- Roof of a garden garage for a robot mower; 50,000 a year.
- Datum: centreline x; y along the slope, from a line 70 mm ahead of the rafters' front ends; z square to the roof. It falls 5° toward +y.
- Rafters: x ±266, 40 mm wide, y 70 to 840, tops at z -9.5; fixed at y 110, 460 and 810.
- Eleven decorative tubes lie on it, 34 mm wide and 8 high, y 48 to 838, 48.5 mm apart. They are fixed from below at y 150 and 740, and their tops are at z 0.
- To be sheltered: a mower 432 mm wide with its tail at y 55, and walls out to x ±299.
- Water must leave at the rear, not over the entrance.
- A hand may press 100 N on the front edge. Sun, rain, fallen leaves.

At 618 × 878 mm the roof covers the walls by 10 mm a side and reaches 55 mm past the mower's tail. Moulding that area would take some 1,600 t of clamping, so it is pressed from 1.5 mm 5052-H32 sheet, which draws well and resists weather, and then powder coated.

A pan 8 mm deep sinks the tubes flush with the rim. The 14.5 mm grooves between them lead water down the slope to twelve 7 mm holes at the rear. The rim is 33 mm wide at the front and sides and 18 mm at the rear. With its 13 mm lip it stiffens the edge where a hand leans. Pan walls slope by 20° so that the sheet draws in one stroke. The pan has 22 holes for the tubes' screws and six for the rafters'. Four 4 mm holes are in the rim. Edges that a hand meets are broken by 0.3 mm.

CAD program (build123d, mm):

```python
"""Roof."""

import math
from build123d import *

DRAFT = 1
EDGE_BREAK = 0.3  # on the cut edges of sheet and tube that a hand meets
CLEAR = {2.9: 3.4, 3.5: 4, 4.2: 4.6, 4: 4.5}
CUT = Mode.SUBTRACT
ROOF_W = 618
ROOF_L = 878
ROOF_T = 1.5
ROOF_R, ROOF_RIM, ROOF_REAR_RIM, ROOF_LIP, PAN_DEEP = (42, 26), 33, 18, 13, 8
SLATS = 11
SLAT_PITCH = 48.5
SLAT_SCREWS = (150, 740)
DRAIN_D, DRAIN_Y, RIM_HOLE_D, RIM_HOLES = 7, 850, 4, [(297, 737), (270, 867)]
FRAME_X = 266
ROOF_SCREWS = (110, 460, 810)


def tan(angle):
    return math.tan(math.radians(angle))


def both(points):
    """Places on the right, and their mirror images."""
    return [(side * p[0], *p[1:]) for p in points for side in (1, -1)]


def outline(corners, grow=0):
    """A face through corners (x, y) or (x, y, radius), counter-clockwise; grow moves all its edges outward."""
    edges, ends = [], []
    for k, (x, y, *r) in enumerate(corners):
        p = Vector(x, y)
        a, b = (p - Vector(*corners[k - 1][:2])).normalized(), (Vector(*corners[(k + 1) % len(corners)][:2]) - p).normalized()
        turn = math.atan2(a.cross(b).Z, a.dot(b))
        p += Vector(a.Y + b.Y, -a.X - b.X) * (grow / (1 + a.dot(b)))
        radius = max(r[0] + math.copysign(1, turn) * grow, 0.5) if r and r[0] else 0
        reach = radius * math.tan(abs(turn) / 2)
        ends.append((p - a * reach, p + b * reach))
        edges.append(Edge.make_tangent_arc(ends[-1][0], a, ends[-1][1]) if radius else None)
    lines = [Edge.make_line(ends[k - 1][1], ends[k][0]) if (ends[k - 1][1] - ends[k][0]).length > 1e-6 else None for k in range(len(ends))]
    face = Face(Wire([e for pair in zip(lines, edges) for e in pair if e]))
    return face if face.normal_at().Z > 0 else -face


def oblong(x, y0, y1, r=0, grow=0, at=0):
    """A face from -x to x about at, and from y0 to y1; r may differ at the two ends."""
    r0, r1 = r if isinstance(r, tuple) else (r, r)
    return outline([(at + x, y0, r0), (at + x, y1, r1), (at - x, y1, r1), (at - x, y0, r0)], grow)


def prism(face, z0, z1, draft=DRAFT):
    """A face carried from z0 to z1; it narrows on the way by its draft."""
    way = Vector(0, 0, abs(z1 - z0))
    solid = Solid.extrude_taper(face, way, draft) if draft else Solid.extrude(face, way)
    return Pos(0, 0, z0) * (solid if z1 > z0 else solid.mirror(Plane.XY))


def pin(d, z0, z1, at=(0, 0), draft=0):
    """Round, d across at z1, and wider toward z0 by its draft."""
    base, h = Plane((*at, z0), x_dir=(1, 0, 0), z_dir=(0, 0, z1 - z0)), abs(z1 - z0)
    return Solid.make_cone(d / 2 + h * tan(draft), d / 2, h, base) if draft else Solid.make_cylinder(d / 2, h, base)


def softened(solid, z, radius):
    """Rounds the edges that lie at one height."""
    return solid.fillet(radius, [e for e in solid.edges() if abs(e.bounding_box().min.Z - z) + e.bounding_box().size.Z < 1e-3])


SLAT_X = [(k - (SLATS - 1) / 2) * SLAT_PITCH for k in range(SLATS)]
DRAINS = [((k - SLATS / 2) * SLAT_PITCH, DRAIN_Y) for k in range(SLATS + 1)]


def roof_body(inset=0, low=ROOF_LIP):
    """All under the roof's upper face, or under its lower one: a rim, and a sunk pan within it."""
    bend = 3
    rim = prism(oblong(ROOF_W / 2, 0, ROOF_L, ROOF_R, -inset + (low - ROOF_LIP) * tan(5)), -low, -inset, 5)
    pan = prism(oblong(ROOF_W / 2 - ROOF_RIM, ROOF_RIM, ROOF_L - ROOF_REAR_RIM, 14, inset + tan(20)), 1, -PAN_DEEP - inset, 20)
    return softened(rim - softened(pan, -PAN_DEEP - inset, bend + inset), -inset, bend + ROOF_T - inset)


def roof_holes():
    """Each as its diameter and its place, in the pan or on the rim."""
    pan = [(CLEAR[2.9], (x, y)) for x in SLAT_X for y in SLAT_SCREWS] + [(CLEAR[3.5], p) for p in both([(FRAME_X, y) for y in ROOF_SCREWS])] + [(DRAIN_D, p) for p in DRAINS]
    return [(d, (*p, -PAN_DEEP)) for d, p in pan] + [(RIM_HOLE_D, (*p, 0)) for p in both(RIM_HOLES)]


with BuildPart() as part:
    add(roof_body())
    add([roof_body(ROOF_T, ROOF_LIP + 1), *(pin(d, -20, 1, p[:2]) for d, p in roof_holes())], mode=CUT)
    rims = [e for e in part.edges().filter_by(GeomType.CIRCLE) if any(math.dist(tuple(e.arc_center)[:2], p) < 0.1 for p in DRAINS + both(RIM_HOLES))]
    chamfer(part.edges().group_by(Axis.Z)[0] + rims, EDGE_BREAK)

result = part.part
```
